A pool robot's battery is a block of 28 upright lithium cells. Two identical holders, one on each end of the block, keep the cells apart; 60,000 are needed a year.

- Cells: Ø18.4 × 65 mm, 47 g each, flat at both ends, seven by four at 19.5 mm pitch.
- Strips 0.3 mm thick are welded across the cell ends after the holders are on. Midway between four cells they have round windows of 12.4 mm. Within 7.9 mm of each cell's axis its end must stay free.
- The block is clamped lengthwise between the floor of its box and a foam pad, which bear on the holders and must not touch the strips.
- Room in the box: 139.3 × 80.8 mm.
- The holder must not feed a fire if a cell fails.

The holder has to grip each cell at its end and still leave that end open for welding. I put a cap 11.6 mm across at every crossing of the grid. It passes through the strip's 12.4 mm window and overlaps each neighbouring cell's edge by 1.2 mm, so four caps hold every cell. The caps are 1.5 mm thick, which sinks the 0.3 mm strips 1.2 mm below the faces that carry the clamping force.

Sockets 10 mm deep taper from 18.65 to 18.46 mm: easy to load, close at the foot. About 0.9 mm of plastic remains between cells at the mouth. Blind holes of 5.4 mm between every four sockets thin the thick spots there, which would sink in moulding. The 18 spots between two sockets and the outer edge would sink too if they were left solid, about 6 mm thick. Each has a blind hole of 3 mm, 10 mm deep and centred 3.1 mm in from the edge, which leaves walls of about 1.5 mm.

The outside is 138.5 × 80 mm. The material is flame-retardant PC-ABS, injection moulded, and the same part turned over serves the other end.

The model, in CadQuery:

```python
"""Cell holder. The cells stand on z = 0, on caps between which the links lie; the caps of both holders grip each can between its foot and its shoulder."""

import math
import cadquery as cq

DRAFT = 0.7
CELL_PITCH = 19.5
SERIES = 7
PARALLEL = 4
HOLDER_CAP = 1.5


def slope(degrees):
    return math.tan(math.radians(degrees))


def sockets(dx, dy, nx, ny, d, draft=DRAFT):
    """A grid of core pins, d across at z = 10, narrowing toward z = 0."""
    pin = cq.Solid.makeCone(d / 2 - 10 * slope(draft), d / 2, 10)
    return cq.Workplane("XY").rarray(dx, dy, nx, ny).eachpoint(lambda loc: pin.moved(loc))


size = (SERIES * CELL_PITCH + 2, PARALLEL * CELL_PITCH + 2)

outline = cq.Sketch().rect(*size).vertices().fillet(6).reset()
body = cq.Workplane("XY").placeSketch(outline).extrude(10, taper=DRAFT)

caps = (
    cq.Workplane("XY")
    .rarray(CELL_PITCH, CELL_PITCH, SERIES + 1, PARALLEL + 1)
    .circle(5.8)
    .extrude(-HOLDER_CAP)
    .intersect(cq.Workplane("XY").rect(*size).extrude(-HOLDER_CAP).edges("|Z").fillet(6))
)

holder = (
    body.union(caps)
    .cut(sockets(CELL_PITCH, CELL_PITCH, SERIES, PARALLEL, 18.65, 0.55))
    .cut(sockets(CELL_PITCH, CELL_PITCH, SERIES - 1, PARALLEL - 1, 5.4))
    # Smaller holes thin the spots between two sockets and the outer edge, 3.1 in from it
    .cut(sockets(CELL_PITCH, size[1] - 6.2, SERIES - 1, 2, 3))
    .cut(sockets(size[0] - 6.2, CELL_PITCH, 2, PARALLEL - 1, 3))
)

result = holder
```
